A tuner is clamped to the wooden head of a bass from the front, and its string post needs support there. This part does both.

Datum is the head's front face. A washer, 19 mm outside, 11.2 mm inside and 1 mm thick, lies on it. Behind the face, in a 14 mm hole, the tuner's housing offers an M11 × 0.75 internal thread, from 1 mm to a flat floor at 14.5 mm. The post, 7.92 mm in diameter, runs through to that floor and turns by hand only. Its string waist begins 5.5 mm in front of the face and must stay free.

The string pulls the post sideways with 220 N, 9.5 mm in front. The post's other bearing is centred 16 mm behind. It must tighten with an ordinary spanner. Sweat reaches it. Quantity: 5,000 a year.

Clamp and bearing fit into one turned piece. Brass runs well against a steel post, and hexagon bar of 14.29 mm gives the spanner its flats without milling. It is turned, threaded, reamed and parted off, then gold plated.

The head is 3 mm thick. On the washer it ends 4 mm in front of the face, 1.5 mm short of the string waist. Supporting the post that far forward keeps the load down: 220 × 25.5/20 = 280 N at the front edge.

The bore is 8.1 mm, which leaves 0.18 mm for the post to turn in. The shank is 13.5 mm long, so its tip stops 2 mm short of the housing's floor and the bush always tightens on the washer. Under the head a relief, 9.9 mm across and 2 mm long, lets the thread finish cleanly. The wall there is 0.9 mm, its thinnest point.

The model, in FreeCAD:

```python
"""Bush. z = 0 is its seat on the washer, 1 mm in front of the wooden head's face; z runs back into the hole."""

import math

import FreeCAD as App
import Part
from FreeCAD import Vector

BUSH_THREAD = 11
BUSH_AF = 14.287
BUSH_HEAD = 3
BUSH_L = 13.5
BUSH_RELIEF_D = 9.9
BUSH_RELIEF_L = 2
BUSH_BORE = 8.1


def hexagon(af, z):
    """Hexagonal face at height z, with two corners on the X axis."""
    r = af / 2 / math.cos(math.radians(30))
    angles = [math.radians(60 * i) for i in range(6)]
    points = [Vector(r * math.cos(a), r * math.sin(a), z) for a in angles]
    return Part.Face(Part.makePolygon(points + [points[0]]))


r, relief = BUSH_THREAD / 2, BUSH_RELIEF_D / 2

head = hexagon(BUSH_AF, -BUSH_HEAD).extrude(Vector(0, 0, BUSH_HEAD))
neck = Part.makeCylinder(relief, BUSH_RELIEF_L)
thread = Part.makeCylinder(r, BUSH_L - 0.5 - BUSH_RELIEF_L, Vector(0, 0, BUSH_RELIEF_L))
tip = Part.makeCone(r, r - 0.5, 0.5, Vector(0, 0, BUSH_L - 0.5))
bore = Part.makeCylinder(BUSH_BORE / 2, BUSH_HEAD + BUSH_L + 2, Vector(0, 0, -BUSH_HEAD - 1))

bush = head.multiFuse([neck, thread, tip]).cut(bore).removeSplitter()

result = bush
Part.show(result)
```
